This is the drum-side half of the hoist's gear housing; a cover closes it at the joint face. It holds an oil bath, resists 1.2 kN m of output torque and carries up to 7.4 kN of rope pull that reaches the output shaft.

From the joint face, with the output shaft as origin, four shafts lie in line at 0, 176, 296 and 389. Their bearings are 50 × 90 × 20, 35 × 80 × 21 and twice 30 × 62 × 16, with inner faces 55 deep. The first and last shafts pass out through seals 72 and 47 in outside diameter. The largest wheel, on the output shaft, is 284 across and reaches 48 deep.

The supporting plate lies 85 from the joint. Round the output shaft it has four 13.5 holes and two 12 dowel holes on a 170 circle. The motor's housing bolts on round the last shaft, at the same depth, with four M10 on a 110 circle; its spigot, 3 long, centres in the 47 bore of the seal. Twelve a year; the cover should share any tooling.

Four bearing seats, an oil-tight room and two mounting faces in one piece suit a casting. At twelve a year that means sand and cast iron, and the outside shape is plain enough for the cover to come from the same pattern.

The outline is two arcs, of 176 and 106 radius, joined by tangents, with 2° of draft. It clears the large wheel by at least 6. The rim is 26 wide at the joint, room for ten M8 screws and two 12 dowels.

The floor is 15 thick. A raised spine along the shafts makes it 30, which backs the bearings and lets the M12 holes end 6 short of the oil.

All seats are bored in one set-up, so the shafts stay parallel. The torque puts 1,200/0.17 = 7.1 kN on each mounting dowel, and the rope at most 3.7 kN more: 10.8 kN, or 95 MPa.

The part in FreeCAD (millimetres):

```python
"""Gear case. The half on the stand; the shafts leave it through lip seals."""

import FreeCAD as App
import Part
from FreeCAD import Vector
from math import acos, cos, degrees, radians, sin, tan

CORE = {8: 6.8, 10: 8.5, 12: 10.2}  # tap drills
STAGES = [(4, 19, 69), (3, 19, 61), (2, 23, 70)]  # module, pinion, wheel
SHAFT_XS = [sum(module * (pinion + wheel) / 2 for module, pinion, wheel in STAGES[:k]) for k in range(4)]
BEARINGS = {"6206": (30, 62, 16), "6307": (35, 80, 21), "6210": (50, 90, 20)}
SHAFT_BEARINGS = ("6210", "6307", "6206", "6206")
CASE_RADII, CASE_WALL, SPINE_RADII, DRAFT = (176, 106), 26, (105, 82), 2
CASE_ROOM, CASE_FLOOR, CASE_HALF = 55, 70, 85  # from the joint face
CASE_MOUNT, SEAL_BORES = 170, (72, 47)
CASE_DOWEL = 12
CASE_DOWEL_DEPTH = 16
BELL_CIRCLE = 110
PZ = Vector(0, 0, 1)
NZ = Vector(0, 0, -1)


def polar(r, angle, centre=(0, 0)):
    return (centre[0] + r * cos(radians(angle)), centre[1] + r * sin(radians(angle)))


def bolt_circle(d, count=4, start=45, centre=(0, 0)):
    return [polar(d / 2, start + 360 * k / count, centre) for k in range(count)]


def belt(r0, r1, length, z=0):
    """Two circles, length apart along x, and what lies between their tangents."""
    lean = degrees(acos((r0 - r1) / length))
    spots = polar(r0, lean), polar(r0, -lean), polar(r1, -lean, (length, 0)), polar(r1, lean, (length, 0))
    a, b, c, d = [Vector(x, y, z) for x, y in spots]
    return Part.Wire([
        Part.Arc(a, Vector(-r0, 0, z), b).toShape(),
        Part.LineSegment(b, c).toShape(),
        Part.Arc(c, Vector(length + r1, 0, z), d).toShape(),
        Part.LineSegment(d, a).toShape(),
    ])


def pockets(part, d, depth, places, along=NZ):
    """Blind holes that go along the given direction from each place."""
    return part.cut([Part.makeCylinder(d / 2, depth, Vector(*p), along) for p in places])


def blind_threads(part, d, depth, places):
    part = pockets(part, d, depth, places)
    return pockets(part, CORE[d], depth + d / 2, places)


CASE_BOLTS, CASE_PINS = bolt_circle(CASE_MOUNT), bolt_circle(CASE_MOUNT, 2, 90)


def case_rim(fractions):
    """Places in the middle of the case's wall, by their share of the way round."""
    line = belt(*[r - CASE_WALL / 2 for r in CASE_RADII], SHAFT_XS[3])
    start = line.Edges[0].Length / 2
    spots = []
    for f in fractions:
        way = (start + f * line.Length) % line.Length
        for edge in line.Edges:
            if way <= edge.Length:
                break
            way -= edge.Length
        p = edge.valueAt(edge.getParameterByLength(way))
        spots.append((round(p.x, 1), round(p.y, 1)))
    return spots


CASE_SCREWS, CASE_DOWELS = case_rim([(k + 0.5) / 10 for k in range(10)]), case_rim([0, 0.5])


def case_level(radii, z, inset):
    return belt(*[r - inset for r in radii], SHAFT_XS[3], z)


def fillet_top(part, z, radius):
    return part.makeFillet(radius, [e for e in part.Edges if abs(e.CenterOfMass.z - z) < 0.01])


def case_shell(stock=0):
    """The outside of a half; stock is what its two faces lose in machining."""
    shell = Part.makeLoft([case_level(CASE_RADII, z, z * tan(radians(DRAFT))) for z in (-stock, CASE_FLOOR)], True, True)
    shell = fillet_top(shell, CASE_FLOOR, 4)
    spine = Part.makeLoft([case_level(SPINE_RADII, z, (z - CASE_HALF) * 0.5) for z in (CASE_FLOOR, CASE_HALF + stock)], True, True)
    return shell.fuse(spine).removeSplitter()


def case_room(stock=0):
    room = Part.makeLoft([case_level(CASE_RADII, z, CASE_WALL + z * tan(radians(DRAFT))) for z in (-stock, CASE_ROOM)], True, True)
    return fillet_top(room, CASE_ROOM, 5)


case = case_shell().cut(case_room())
for x, size, seal in zip(SHAFT_XS, SHAFT_BEARINGS, (SEAL_BORES[0], 0, 0, SEAL_BORES[1])):
    _, outside, width = BEARINGS[size]
    case = pockets(case, outside, CASE_ROOM + width, [(x, 0, 0)], PZ)
    case = pockets(case, seal or outside - 10, CASE_HALF if seal else CASE_ROOM + width + 1.5, [(x, 0, 0)], PZ)
case = pockets(case, CORE[8], CASE_HALF, [(x, y, 0) for x, y in CASE_SCREWS], PZ)
case = pockets(case, 8, 22, [(x, y, 0) for x, y in CASE_SCREWS], PZ)
case = pockets(case, CASE_DOWEL, CASE_DOWEL_DEPTH, [(x, y, 0) for x, y in CASE_DOWELS], PZ)
case = pockets(case, CASE_DOWEL, CASE_DOWEL_DEPTH, [(x, y, CASE_HALF) for x, y in CASE_PINS])
case = blind_threads(case, 12, 18, [(x, y, CASE_HALF) for x, y in CASE_BOLTS])
case = blind_threads(case, 10, 18, [(x, y, CASE_HALF) for x, y in bolt_circle(BELL_CIRCLE, centre=(SHAFT_XS[3], 0))])

result = case.removeSplitter()
Part.show(result)
```
